- Top plate of a folding two-blade propeller. It holds the upper ends of the two blade pivots.
- Datum: rotor axis, with the pivots along x.
- Pivots: shoulder screws of 8 mm at x = ±42. Their lower ends stand in a hub, so both holes must line up with the hub's at once.
- The plate rests on two hub posts, with M3 threads at x = ±18.45.
- Four M4 screws with 7 mm heads hold the propeller to the motor at (±11.3, ±11.3), 23 mm below the plate. They must come out with the plate in place.
- Load: each blade pulls outward with 5 kN at 4,200 rpm. About half reaches this plate at each pivot.
- Rain, dust, and a load cycle with every flight.
- 3,000 a year.

The two blades pull against each other, so this is a flat tension link: 2.5 kN from end to end. I cut it from 4 mm 6061-T6 sheet.

The screw's shoulder bears on the hole with 2,500 / (8 × 4) = 78 MPa. The plate is 110 mm long and about 40 mm wide in the middle, tapering toward rounded ends. It needs the width in the middle because four 8 mm holes there let the motor screws and their key through. Together with two small rounded windows they leave about 15 mm of metal across the plate, which works at 42 MPa, low enough for a part that is loaded on every flight.

Laser cutting isn't accurate enough for the pivots. Those two holes are drilled and reamed to 8 mm, with a position tolerance of 0.05 mm across, which keeps each axis within 0.025 mm of its true place, so that both shoulders enter plate and hub together. The M3 holes have clearance and leave the locating to the pivots. Tumbling takes the sharp edges off.

CAD program (build123d, mm):

```python
"""Propeller plate."""

import math
from build123d import *

CLEAR = {3: 3.4, 4: 4.5, 5: 5.5}
PROP_SCREWS = [(x * 11.3, y * 11.3) for x in (-1, 1) for y in (-1, 1)]  # 32 mm circle
PIVOT_X = 42
PROP_HUB_W = 26
POST_X = (15.3, 21.6)
PROP_PLATE_T = 4
PROP_PLATE_W = 40
POST_TAPS = [(way * sum(POST_X) / 2, 0) for way in (-1, 1)]
BOLT_D = 8


def sin(angle):
    return math.sin(math.radians(angle))


def tan(angle):
    return math.tan(math.radians(angle))


UP, DOWN = (0, 0, 1), (0, 0, -1)


def hole(at, along, d, depth, **more):
    return dict(at=at, along=along, d=d, depth=depth, **more)


def rod(at, along, d, length):
    return Solid.make_cylinder(d / 2, length, Plane(at, z_dir=along))


def cone(at, along, d0, d1, length):
    return Solid.make_cone(d0 / 2, d1 / 2, length, Plane(at, z_dir=along))


def drill(holes):
    """Cuts a list of holes in the piece that is being built; threads are plain, at their major diameter."""
    for cutters in ([rod(h["at"], h["along"], h.get("ream", h["d"]), h["depth"]) for h in holes],
                    [rod(h["at"], h["along"], h["tap"], h["tap_depth"]) for h in holes if "tap" in h],
                    [cone(h["at"], h["along"], h["countersink"], 0, h["countersink"] / 2) for h in holes if "countersink" in h]):
        if cutters:
            add(cutters, mode=Mode.SUBTRACT)


def rounded(points):
    """The face inside (x, y) or (x, y, corner radius) points."""
    if sum(a[0] * b[1] - a[1] * b[0] for a, b in zip(points, points[1:] + points[:1])) < 0:
        points = points[::-1]
    corners, edges = [], []
    for before, here, after in zip(points[-1:] + points, points, points[1:] + points[:1]):
        at, r = Vector(here[:2]), here[2] if len(here) > 2 else 0
        a, b = ((Vector(p[:2]) - at).normalized() for p in (before, after))
        half = a.get_angle(b) / 2
        corners.append((at + a * (r / tan(half)), at + (a + b).normalized() * (r / sin(half) - r), at + b * (r / tan(half))) if r else (at,))
    for corner, following in zip(corners, corners[1:] + corners[:1]):
        if len(corner) == 3:
            edges.append(Edge.make_three_point_arc(*corner))
        edges.append(Edge.make_line(corner[-1], following[0]))
    return Face(Wire(edges))


def mirrored(half):
    """The whole of an outline that is symmetric about its y axis."""
    return half + [(-p[0], *p[1:]) for p in reversed(half) if p[0]]


PIVOTS = [(way * PIVOT_X, 0) for way in (-1, 1)]
PROP_PLATE_HOLES = ([hole((x, y, PROP_PLATE_T), DOWN, BOLT_D - 0.2, PROP_PLATE_T + 5, ream=BOLT_D) for x, y in PIVOTS]
                    + [hole((x, y, PROP_PLATE_T), DOWN, CLEAR[3], PROP_PLATE_T + 3) for x, y in POST_TAPS])


def prop_plate_blank():
    end, r = PIVOT_X + PROP_HUB_W / 2, PROP_HUB_W / 2 - 2
    with BuildSketch() as blank:
        add(rounded(mirrored([(0, -PROP_PLATE_W / 2 - 0.5, 20), (end, -r - 0.5, r), (end, r + 0.5, r), (0, PROP_PLATE_W / 2 + 0.5, 20)])))
        with Locations(*PROP_SCREWS):
            Circle(4, mode=Mode.SUBTRACT)  # a key reaches the propeller's screws
        with Locations((-8, 0), (8, 0)):
            RectangleRounded(10, 7, 3, mode=Mode.SUBTRACT)
    return blank.sketch


blank = prop_plate_blank()
with BuildPart() as plate:
    extrude(blank, amount=PROP_PLATE_T, dir=UP)
    drill(PROP_PLATE_HOLES)

result = plate.part
```
